- Closes the open end of a small hydraulic cylinder, guides its rod and keeps oil in and dust out. 1,600 a year.
- Datum: the barrel's mouth; depths run inward.
- Barrel: thread M36 × 1.5 to a depth of 9.7, then a smooth seat of 33 from 14 to 22 deep. Oil enters through a 3 mm way centred 20.6 deep, which must stay open.
- Rod: 20 nominal, 19.96 across over its chrome. It only pushes and pulls; other parts take the side loads.
- Bought seals: rod seal 20 × 26 × 5, wiper 20 × 26 × 4, O-ring 29 × 2.
- At the end of the stroke a step on the piston, 28 across, stops against the gland with up to 8.8 kN.
- Outside, 5 of height are free when the rod is fully in.

A chromed rod slides in this part, so I turn it from phosphor bronze, which needs no separate bush. Spigot, thread, bore and grooves come from one chucking and so run true to each other.

The spigot is 32.96 mm in a 33 mm seat and ends 20 mm deep, where most of the oil way stays open. Its O-ring groove is 29.8 mm across, which squeezes the 2 mm cord by a fifth. The rod seal lies behind it in a closed groove, 5.8 mm wide. The wiper is pressed into an open seat at the outer end.

The piston's step bears on a ring of 28 to 21.6 mm, at 35 MPa. The thread has about 4.5 mm of full length, and its ridges fill 70% of that at the barrel's core diameter of 34.5 mm, so 8.8 kN shears them at 26 MPa.

A flange, 44 × 3 mm, seats on the barrel's mouth and leaves 2 mm of the free height. Two 3 mm holes in it take a pin spanner.

The model, in build123d:

```python
"""Gland. z runs outward from the barrel's closed end; the barrel's mouth is z = 91."""

from build123d import *

ROD = 20
RUN_FIT = 0.04
BARREL_H = 91
GLAND_M = 36
GLAND_SEAT = 33
GLAND_Z, GLAND_THREAD_Z, GLAND_FLANGE, GLAND_T, GLAND_PINS = 71, 83, 44, 3, 38
GLAND_GROOVE, ROD_GROOVE, WIPER_SEAT = (29.8, 73.5, 2.5), (26, 79, 5.8), (26, 90, 4)  # O-ring, U-cup and wiper: diameter, z, width
ADD, CUT = Mode.ADD, Mode.SUBTRACT
Z = Vector(0, 0, 1)
STANDING = (Align.CENTER, Align.CENTER, Align.MIN)


def pegs(points, way, d, length, mode=ADD):
    with Locations(*[Plane(point, z_dir=way) for point in points]):
        Cylinder(d / 2, length, align=STANDING, mode=mode)


def holes(points, way, d, depth):
    pegs(points, way, d, depth, CUT)


def turned(outline, mode=ADD):
    """Revolves a closed outline of (diameter, z) about Z."""
    with BuildSketch(Plane.XZ, mode=Mode.PRIVATE) as half:
        Polygon(*[(d / 2, z) for d, z in outline], align=None)
    revolve(half.sketch, Axis.Z, mode=mode)


def ring(outside, inside, z, width, mode=ADD):
    turned([(inside, z), (outside, z), (outside, z + width), (inside, z + width)], mode)


def on_face(points, z):
    return [(x, y, z) for x, y in points]


def pair_of(at, pitch):
    return [(at[0] - pitch / 2, at[1]), (at[0] + pitch / 2, at[1])]


GLAND_END, GLAND_RELIEF, GLAND_D = BARREL_H + GLAND_T, (33.6, BARREL_H - 2.5, 2.5), GLAND_SEAT - RUN_FIT
GLAND_OUTSIDE = [(GLAND_SEAT - 1, GLAND_Z), (GLAND_D, GLAND_Z + 0.5), (GLAND_D, GLAND_THREAD_Z), (GLAND_M - 2, GLAND_THREAD_Z),
                 (GLAND_M, GLAND_THREAD_Z + 1), (GLAND_M, BARREL_H), (GLAND_FLANGE, BARREL_H), (GLAND_FLANGE, GLAND_END)]
GLAND_INSIDE = [(ROD + 1.6, GLAND_Z), (ROD, GLAND_Z + 0.8), (ROD, WIPER_SEAT[1])]
GLAND_MOUTH = [(WIPER_SEAT[0] + 0.8, GLAND_END), (WIPER_SEAT[0], GLAND_END - 0.4), WIPER_SEAT[:2]]

with BuildPart() as gland:
    turned(GLAND_OUTSIDE + GLAND_MOUTH + GLAND_INSIDE[::-1])
    for groove in (GLAND_GROOVE, GLAND_RELIEF):
        ring(GLAND_FLANGE + 2, *groove, CUT)
    ring(ROD_GROOVE[0], ROD - 2, *ROD_GROOVE[1:], CUT)
    holes(on_face(pair_of((0, 0), GLAND_PINS), GLAND_END), -Z, 3, GLAND_T)  # for a pin spanner

result = gland.part
```
